Owners take this frame off a robot vacuum to free its roller. The datum is the roller's middle, with x forward and y left; z is height above the floor, in mm.

- The roller (radius 20, axis z 20) sweeps through a mouth at least 200 long. Its vanes have grooves 3 mm wide at y ±34.5, down to radius 12.5, in which the wires pass.
- The frame meets a 2 mm plate with its underside at z 14, x -43 to 24, y -111 to 110. The plate has 3.25 mm holes at (-37, ±25).
- Hold it at the plate's front edge, and by two sprung sliding latches at y ±65, x -37.5 to -25, with 4 mm of travel.
- Carry two 1 mm wires across the mouth at y ±34.5, with legs at x -18 and 21, and a floor lip from x -22.5 to -19.5.
- Support the roller's end cap (radius 6.5) at y -109 to -104; clear a 19 mm bearing boss at y 108 to 111.
- It slides over sills under up to 50 N.
- 300,000 a year.

It must flex a little at its hooks and take knocks from sills, so it is moulded in PC-ABS, as a tray with 1.8 mm walls, 1.4 at the front.

The underside is a sled. From z 10.6 at the front it slopes down to 3.5 behind the mouth, so that a sill lifts it instead of catching it. The mouth is 34 x 204 mm.

Two hooks at the front reach over the plate's edge. The guard goes in tilted and swings up, and two pegs in the plate's holes then stop it from sliding off the hooks. At the rear are beds for the latches, which let them slide 5.4 mm, 1.4 more than their travel, so that a latch can be put in before its stop is fitted. Windows under the hooks let the mould form them without slides.

A rib ends 0.05 mm under the end cap and holds it up. Four posts with 1.1 mm holes take the wires' legs. The front two end at z 13, the rear two at z 8. At z 13 the rear posts would reach into the roller's sweep and be 3.8 mm thick at the top, but its grooves are 3 mm wide: the vanes would strike them by 0.4 mm on each side, up to 1.7 mm deep. At z 8 they clear the vanes by 0.6 mm and still hold 4 mm of each leg. The wires' designer is asked to end the rear legs at z 8 too, 5 mm lower than the front ones, or their bare ends would stand in the grooves and catch hair.

CAD program (build123d, mm):

```python
"""Guard. X forward, y left, z up from the floor; the roller's middle lies at x 99, y -14."""

import math
from build123d import *

THIN = 2
DRAFT, STEEP = 1, 0.6  # usual draft; on tall walls and seats
SIDES = (1, -1)  # left, right
ROLLER_X = 99
ROLLER_Y = -14
GUARD_Y, GUARD_X, GUARD_TOP, MOUTH_X = (-125, 96.5), (56, 124.6), 14, (83.4, 117.5)
WIRE_Y, GUARD_HOOKS = (ROLLER_Y - 34.5, ROLLER_Y + 34.5), (ROLLER_Y - 41, ROLLER_Y + 28)
LATCH_X = (61.5, 74)
LATCH_SPREAD = 65
LATCH_FITTING = 5.4
KEEPER_Z = (8.3, 12.7, 13.8)
SIDE = Plane.XZ


def flat(edges):
    face = Face(Wire(edges))
    return face if face.normal_at().Z > 0 else -face


def outline(*corners):
    """A sketch through corners (x, y), or (x, y, radius)."""
    points, runs = [Vector(c[0], c[1]) for c in corners], []
    for k, here in enumerate(points):
        a, b = (points[k - 1] - here).normalized(), (points[(k + 1) % len(points)] - here).normalized()
        r, half = corners[k][2] if len(corners[k]) > 2 else 0, math.radians(a.get_angle(b)) / 2
        runs.append([here + a * (r / math.tan(half)), here + (a + b).normalized() * (r / math.sin(half) - r), here + b * (r / math.tan(half))] if r else [here])
    edges = []
    for run, following in zip(runs, runs[1:] + runs[:1]):
        if len(run) > 1:
            edges.append(Edge.make_three_point_arc(*run))
        if (following[0] - run[-1]).length > 1e-6:
            edges.append(Edge.make_line(run[-1], following[0]))
    return flat(edges)


def rect(x0, x1, y0, y1, r=0):
    return outline((x0, y0, r), (x1, y0, r), (x1, y1, r), (x0, y1, r))


def oblong(length, width, r=0, at=(0, 0)):
    return rect(at[0] - length / 2, at[0] + length / 2, at[1] - width / 2, at[1] + width / 2, r)


def disc(d, at=(0, 0)):
    return Pos(*at) * Face(Wire.make_circle(d / 2))


def discs(d, places):
    return [disc(d, at) for at in places]


def merged(first, *others, less=()):
    shape = first.fuse(*others) if others else first
    shape = Compound(list(shape.faces())).cut(*less) if less else shape
    return max(Compound(list(shape.faces())).clean().faces(), key=lambda face: face.area)


def prism(sketch, start, end, draft=DRAFT, on=Plane.XY):
    """The sketch at its true size at start, narrowing by the draft toward end. Walls up to 3 high go without."""
    solid = Solid.extrude(Pos(0, 0, start) * sketch, (0, 0, end - start))
    if draft and abs(end - start) > 3:
        walls = [face for face in solid.faces() if abs(face.normal_at().Z) < 0.01]
        solid = solid.draft(walls, Plane((0, 0, start), z_dir=(0, 0, math.copysign(1, end - start))), draft)
    return on.location * solid


def pad(sketches, start, end, draft=DRAFT, on=Plane.XY, mode=Mode.ADD):
    add([prism(sketch, start, end, draft, on) for sketch in (sketches if isinstance(sketches, list) else [sketches])], mode=mode)


def pocket(sketches, mouth, bottom, draft=DRAFT, on=Plane.XY):
    pad(sketches, mouth, bottom, draft, on, Mode.SUBTRACT)


def holes(d, places, mouth, bottom, on=Plane.XY):
    pocket(discs(d, places), mouth, bottom, 0, on)


CHAMBER_Y = (ROLLER_Y - 102, ROLLER_Y + 102)
CAP_Y = (-123, -118.2)
LATCH_Y = [(ROLLER_Y + s * LATCH_SPREAD, s) for s in SIDES]
GUARD_PEGS = [(62, ROLLER_Y + s * 25) for s in SIDES]  # they keep the guard's hooks over the plate's front edge


def guard_body(inset):
    (x0, x1), (y0, y1) = GUARD_X, GUARD_Y
    section = outline((x0 + inset, GUARD_TOP), (x0 + 0.15 + inset, 9 + inset / 2), (62 + inset / 3, 3.5 + inset), (84, 3.5 + inset), (116, 8.3 + inset), (x1 - 0.1 - inset * 0.8, 10.6 + inset), (x1 - inset * 0.8, GUARD_TOP))
    return prism(section, -200, 200, 0, SIDE) & prism(rect(40, 160, y0 + inset, y1 - inset), GUARD_TOP, 0)


WIRE_X = (81, 120)
WIRE_TOP = (8, 13)  # of the rear and the front posts; the rear ones stay out of the vanes' sweep


def guard_windows():
    """A notch for the bearing boss, and a window under each hook."""
    return [prism(rect(ROLLER_X - 8.5, ROLLER_X + 8.5, 93, 100), GUARD_TOP, 10.1), *[prism(oblong(1.8, 6.4, 0, (122.4, y)), 8, GUARD_TOP, STEEP) for y in GUARD_HOOKS]]


x0, x1 = LATCH_X
with BuildPart() as guard:
    add(guard_body(0))
    add(guard_body(1.8), mode=Mode.SUBTRACT)
    solid = guard_body(0.8)
    inside = [rect(75.2, 77, GUARD_Y[0] + 1, GUARD_Y[1] - 1), rect(ROLLER_X - 1, ROLLER_X + 1, CAP_Y[0] - 1, CAP_Y[1] - 0.3), *discs(4, [(x, y) for x in WIRE_X for y in WIRE_Y])]
    add([prism(sketch, 3, top, STEEP) & solid for sketch, top in zip(inside, (GUARD_TOP, 13.45, *[z for z in WIRE_TOP for y in WIRE_Y]))])
    add([prism(peg, 3, GUARD_TOP + THIN, STEEP) & solid.fuse(prism(rect(58, 66, *GUARD_Y), 10, 20, 0)) for peg in discs(3.4, GUARD_PEGS)])
    holes(1.1, [(x, y) for x in WIRE_X for y in WIRE_Y], 3, GUARD_TOP)
    pocket(rect(*MOUTH_X, CHAMBER_Y[0], CHAMBER_Y[1], 1), 2, GUARD_TOP, STEEP)
    add(guard_windows(), mode=Mode.SUBTRACT)
    # Beds of the latches and seats of their springs
    for y, s in LATCH_Y:
        span = lambda a, b: sorted((y - s * a, y - s * b))
        add(prism(rect(x0 - 2, x1 + 2, *span(-23, 28.3), 2), 3, 8.3, STEEP) & solid)
        pocket(rect(x0 - 0.3, x1 + 0.3, *span(-21.2, 21 + LATCH_FITTING), 1), 3.4, 6.4)
        pocket(rect(x0 - 4.4, x0 + 3, *span(-12.8, 6.8 + LATCH_FITTING), 3), 3.4, 6.4)
        pocket(rect(x0 - 0.25, x1 + 0.25, *span(-10.02, 4.1 + LATCH_FITTING)), 6.4, 8.3)
        pad(merged(rect(63.8, 71.6, *span(10, 19.8)), less=[rect(65.4, 70, *span(8, 17.97))]), 8.3, KEEPER_Z[1], STEEP)
    # Hooks that reach over the plate's front edge
    for y in GUARD_HOOKS:
        pad(outline((123.2, GUARD_TOP), (GUARD_X[1], GUARD_TOP), (GUARD_X[1] - 0.1, 18.6), (123.3, 18.6), (122.2, 16.5), (122.2, 16.05), (123.2, 16.05)), -y - 2.8, -y + 2.8, 0, SIDE)

result = guard.part
```
